The spindle of an indexing head is held endwise by one nut on its tail, and I need that nut. It presses the index plate toward the head's rear boss and sets the end float, so it must be adjustable in small steps and then locked.

Take the floor of the plate's recess as datum. The nut bears on it. The recess is 57 mm in diameter and 7 mm deep, and another plate turns 0.6 mm behind its rim. The spindle thread is M45 × 1.5 over the full depth. A locking finger lies from 3 to 5 mm above the floor; its tongue is 2.6 mm wide, has its tip corners rounded to 1 mm and reaches in to radius 25.7. The nut is turned with a spanner from behind, the only open side.

Axial load is 1,500 N. Oil and some chips. We build 1,500 heads a year.

At 1,500 N on an M45 thread strength hardly matters; fine setting does. C45, turned, then milled for the notches, tumbled and blackened, is enough without hardening.

The nut fills the recess: 56 mm outside and 7 mm long, so it ends flush with the rim and clear of the plate behind. Twenty-four notches in the rear face give steps of 15°, or 1.5 / 24 = 0.0625 mm of end movement. They serve the spanner as well as the finger.

Each notch is 3 mm wide, 0.4 mm more than the tongue, and 4.2 mm deep, so its floor lies 0.2 mm below the finger. Its round bottom reaches radius 25, past the tongue's tip, and leaves 2.5 mm of wall outside the thread. The front 2.8 mm stays a full ring to bear on the plate.

The model, in build123d:

```python
"""Thrust nut."""

from build123d import *

TAIL_THREAD = (45, 1.5)
STOPS = 24
STEP = 360 / STOPS
NUT_D = 56
NUT_L = 7
NOTCH_W = 3
NUT_NOTCH_R = 26.5
NUT_NOTCH_L = 4.2
FINGER_ANGLE = STEP / 2
UP = (Align.CENTER, Align.CENTER, Align.MIN)
CUT = Mode.SUBTRACT


def make_ring(d, bore, length):
    with BuildPart() as ring:
        Cylinder(d / 2, length, align=UP)
        Hole(bore / 2)
    return ring.part


def notches(r, angle):
    """A ring of notches that open outward; their round bottoms are centred on the radius r."""
    with BuildSketch() as ring, PolarLocations(r + 3, STOPS, angle):
        SlotCenterToCenter(6, NOTCH_W)
    return ring.sketch


with BuildPart() as nut:
    add(make_ring(NUT_D, TAIL_THREAD[0], NUT_L))
    chamfer(nut.edges().filter_by(GeomType.CIRCLE), 0.4)
    extrude(Pos(Z=NUT_L) * notches(NUT_NOTCH_R, FINGER_ANGLE), -NUT_NOTCH_L, mode=CUT)

result = nut.part
```
